Behind a small steel lid on a welding robot's rear panel sits the backup battery, and grinding dust has to stay out. The lid is 144 × 68 mm with 5 mm corners and covers a 116 × 50 mm opening on the same centre; four M4 screws, 65 mm to each side and 20 mm above and below that centre, draw it down to 2 mm from the panel. The seal between them must stand grease from a drain close by and being opened for each new battery, and 400 are needed a year.

The seal fills a flat 2 mm gap, so it is a flat frame. I cut it from soft closed-cell NBR sponge 2.5 mm thick, which withstands grease. Drawn down to 2 mm it is squeezed by a fifth, enough to follow small unevenness in painted steel and still spring back when the lid is opened.

Solid NBR is too stiff for this lid. A squeeze of a fifth would take about 1 N/mm², or 18 N on each millimetre of the lid's length, and 3 mm steel held only at screws 130 mm apart would bow about 2 mm under that. The long sides would hardly be pressed in the middle, and dust could get in. The sponge takes about 0.05 N/mm², and the lid then bows only 0.1 mm. Sponge that soft won't stop the screws, though: the squeeze takes only about 50 N from each, and an M4 screw tightened by hand pulls over 1,000 N and would crush it. So each screw also gets a steel spacer round it, 2 mm long and 7 mm across, to hold the gap.

The outline follows the lid and the window follows the opening. That leaves a band 9 mm wide above and below, and 14 mm at the ends. The screws and their spacers pass through the wide ends in 7 mm holes, with 3.5 mm of sponge on either side, so the holes don't break the seal.

A steel-rule die cuts outline, window and holes in one stroke. It is cheap enough for 400 a year, where a moulded seal would need a mould.

CAD program (build123d, mm):

```python
"""Lid gasket."""

import math
from collections import namedtuple
from build123d import *

ROUGH_EDGE = 1
CLEAR = {3: 3.4, 4: 4.5, 5: 5.5, 6: 6.6, 8: 9, 10: 11, 12: 13.5}
X, Y, Z = Vector(1, 0, 0), Vector(0, 1, 0), Vector(0, 0, 1)
CUT = Mode.SUBTRACT


def facing(at, out):
    """The plane through a point that looks along out."""
    return Plane(at, x_dir=Y if abs(out.X) > 0.9 else X, z_dir=out)


def level(z):
    return Plane.XY.offset(z)


def points_on(plane, spots):
    return [plane.from_local_coords(s) for s in spots]


def four(u, v, centre=(0, 0)):
    return [(centre[0] + i * u, centre[1] + j * v) for i, j in ((1, 1), (-1, 1), (-1, -1), (1, -1))]


def corners(points):
    """The corner circles (u, v, r) of an anticlockwise polygon of (u, v, radius); r is negative in a hollow corner."""
    circles = []
    for before, here, after in zip(points[-1:] + points[:-1], points, points[1:] + points[:1]):
        a, b, c = (Vector(*p[:2]) for p in (before, here, after))
        one, two = (b - a).normalized(), (c - b).normalized()
        r = math.copysign(here[2], one.cross(two).Z)
        centre = b + Z.cross(one + two) * (r / (1 + one.dot(two)))
        circles.append((centre.X, centre.Y, r))
    return circles


def oblong(u0, u1, v0, v1, r):
    return corners([(u0, v0, r), (u1, v0, r), (u1, v1, r), (u0, v1, r)])


def band(circles, grow=0.0):
    """The outline that runs anticlockwise round the circles, moved outward by grow."""
    rims = [(Vector(u, v), r + grow) for u, v, r in circles]
    if len(rims) == 1:
        return Wire.make_circle(rims[0][1], Plane(rims[0][0]))
    normals = []
    for (a, ra), (b, rb) in zip(rims, rims[1:] + rims[:1]):
        way, s = (b - a).normalized(), (ra - rb) / (b - a).length
        normals.append(way * s + way.cross(Z) * math.sqrt(1 - s * s))
    edges = []
    for k, (centre, r) in enumerate(rims):
        come, go, (ahead, r_ahead) = normals[k - 1], normals[k], rims[(k + 1) % len(rims)]
        edges.append(Edge.make_tangent_arc(centre + come * r, Z.cross(come), centre + go * r))
        edges.append(Edge.make_line(centre + go * r, ahead + go * r_ahead))
    return Wire(edges)


def slab(planes, circles, levels, first=0, last=0):
    """An outline carried through levels (place, grow), with its first and last edge rounded."""
    levels = [v if isinstance(v, tuple) else (v, 0) for v in levels]
    solid = Solid.make_loft([planes(w) * band(circles, grow) for w, grow in levels], ruled=True)
    for r, (w, _) in ((first, levels[0]), (last, levels[-1])):
        if r:
            solid = solid.fillet(r, edges_on(solid, planes(w)))
    return solid


def edges_on(shape, plane):
    return [e for e in shape.edges() if all(abs(plane.to_local_coords(e @ t).Z) < 1e-3 for t in (0, 0.4, 1))]


def rod(at, way, d, length):
    return Solid.make_cylinder(d / 2, length, facing(at, way))


def turned(profile, plane=Plane.XY):
    """A closed profile of (radius, height) or (radius, height, corner radius), revolved about the plane's axis."""
    face = Face(Wire.make_polygon([(p[0], 0, p[1]) for p in profile]))
    for r, h, corner in (p for p in profile if len(p) == 3):
        face = face.fillet_2d(corner, [face.vertices().sort_by_distance((r, 0, h))[0]])
    return Solid.revolve(face, 360, Axis.Z).transform_shape(plane.reverse_transform)


def stepped(steps, z):
    """The (radius, height) line of steps (diameter, up to height) that starts at z."""
    line = []
    for d, top in steps:
        line += [(d / 2, z), (d / 2, top)]
        z = top
    return line


Flat = namedtuple("Flat", "name at out size corner above", defaults=(25, 8))
Seat = namedtuple("Seat", "name at out d depth rough above lead", defaults=(0, 0, 0, 0))
Holes = namedtuple("Holes", "name spots out d depth thread tap pitch sink above ream flat", defaults=(0, 0, 0, None, 0, False, False))
Bevel = namedtuple("Bevel", "name at out side size length")  # at is the middle of the edge between the faces that look along out and side
Rim = namedtuple("Rim", "name at out outline size mouth", defaults=(ROUGH_EDGE, False))  # the chamfer round the outline of a face, or round the mouth of a hole in it


def hole_profile(h):
    drill = round(h.d - 0.2 * h.ream, 1)
    bottom = h.depth + 1.5 * h.ream
    steps = [h.sink] * bool(h.sink) + [(h.tap, h.thread)] * bool(h.tap) + [(h.d, h.depth)] * h.ream + [(drill, bottom)]
    return [(0, h.above), *stepped([(d, -deep) for d, deep in steps], h.above), (0, -bottom - 0.3 * drill * (not h.flat))]


def machine(cuts):
    """Takes the machined features out of the part that is being built."""
    for c in cuts:
        if isinstance(c, Flat):
            u, v = c.size[0] / 2, c.size[1] / 2
            add(slab(facing(c.at, c.out).offset, oblong(-u, u, -v, v, c.corner), (0, c.above)), mode=CUT)
        elif isinstance(c, Seat):
            r = c.d / 2
            mouth = [(r + c.lead, 0), (r, -c.lead)] if c.lead else [(r, c.above)]
            add(turned([(0, c.above), *mouth, (r, -c.depth), (0, -c.depth)], facing(c.at, c.out)), mode=CUT)
        elif isinstance(c, Bevel):
            along = c.out.cross(c.side) * c.length
            corner = Vector(c.at) - along / 2
            add(Solid.extrude(Face(Wire.make_polygon([corner, corner - c.out * c.size, corner - c.side * c.size])), along), mode=CUT)
        elif isinstance(c, Rim):
            planes, s = facing(c.at, c.out).offset, c.size
            if c.mouth:
                add(slab(planes, c.outline, [(-2 * s, -s), (s, 2 * s)]), mode=CUT)
            else:
                add(slab(planes, c.outline, [(-2 * s, 2 * s), (0, 2 * s)]) - slab(planes, c.outline, [(-2 * s, s), (0, -s)]), mode=CUT)
        else:
            add([turned(hole_profile(c), facing(p, c.out)) for p in c.spots], mode=CUT)


HATCH = (72, 34)
HATCH_WINDOW = (58, 25)
HATCH_SCREWS = four(65, 20)
BOARD_SCREWS = four(50, 17)
LID_T = 3.04
Plate = namedtuple("Plate", "thickness outline holes windows cuts", defaults=((), (), ()))


def drilled(spots, d):
    return [(u, v, d) for u, v in spots]


def window(half, z=0, r=2):
    return oblong(-half[0], half[0], z - half[1], z + half[1], r)


BATTERY_LID = Plate(LID_T, window(HATCH, r=5), drilled(HATCH_SCREWS, CLEAR[4]), cuts=[Holes("standoffs", points_on(level(LID_T), BOARD_SCREWS), Z, 4.2, LID_T + 1)])
GASKET_FREE = 2.5  # soft closed-cell NBR sponge; the lid's screws draw it down by a fifth
SPACER_D = 7  # a steel spacer round each screw, 2 long, stops the lid there
LID_GASKET = Plate(GASKET_FREE, BATTERY_LID.outline, drilled(HATCH_SCREWS, SPACER_D), [window(HATCH_WINDOW)])
plate = LID_GASKET

with BuildPart() as part:
    extrude(Face(band(plate.outline)), plate.thickness, dir=Z)
    for u, v, d in plate.holes:
        add(rod((u, v, 0), Z, d, plate.thickness), mode=CUT)
    for opening in plate.windows:
        extrude(Face(band(opening)), plate.thickness, dir=Z, mode=CUT)
    machine(plate.cuts)

result = part.part
```
